Each of a table's four air mounts pushes its top up through this part, with about 540 N. The top is a flat steel plate that lies loose on it. From below comes a hardened rod, 10 mm in diameter, with an end 8.04 mm thick and 8.5 mm long above a shoulder. When the air is off, the part sinks onto a flat aluminium ring and may carry 900 N there; it can arrive 3 mm off centre and should be brought back to within half a millimetre. The ring's mouth is 53 mm wide, narrowing to 52 mm half a millimetre down, and its screw holes begin 62.5 mm across. We make 600 a year for dry rooms.

Two faces carry the load: a flat top under the plate and a flat rim that lands on the ring. The disc is 60 mm across, so it stays inside the screw heads and bears on a band about 3.5 mm wide, at 900 / 613 = 1.5 MPa.

Below the rim a 45 degree cone runs from 52.4 to 46.4 mm over 3 mm of height. Its small end still enters the mouth when 3 mm off centre, and the landed disc is centred to about 0.35 mm.

Aluminium is strong enough at these stresses and turns quickly. The hole is reamed to 8 mm, so the rod's end presses in with 0.04 mm. The rod's shoulder takes the load, at 540 / 28 = 19 MPa. Disc and cone together are 9 mm thick, so the rod stops half a millimetre below the top face and never touches the plate.

The part in build123d (millimetres):

```python
"""Load disc."""

from build123d import *

SWAY = 3
DISC_D = 60
DISC_T = 6
DISC_HOLE = 8
CONE_D, CONE_H = 52.4, SWAY  # centres the disc in the clamp ring as it lands
UP, DOWN = (Align.CENTER, Align.CENTER, Align.MIN), (Align.CENTER, Align.CENTER, Align.MAX)


def boss(d, z0, z1, mode=Mode.ADD):
    """A cylinder on the z axis of the current places, between two heights."""
    with Locations((0, 0, min(z0, z1))):
        Cylinder(d / 2, abs(z1 - z0), align=UP, mode=mode)


with BuildPart() as disc:
    boss(DISC_D, 0, DISC_T)
    Cone(CONE_D / 2 - CONE_H, CONE_D / 2, CONE_H, align=DOWN)
    Hole(DISC_HOLE / 2)

result = disc.part
```
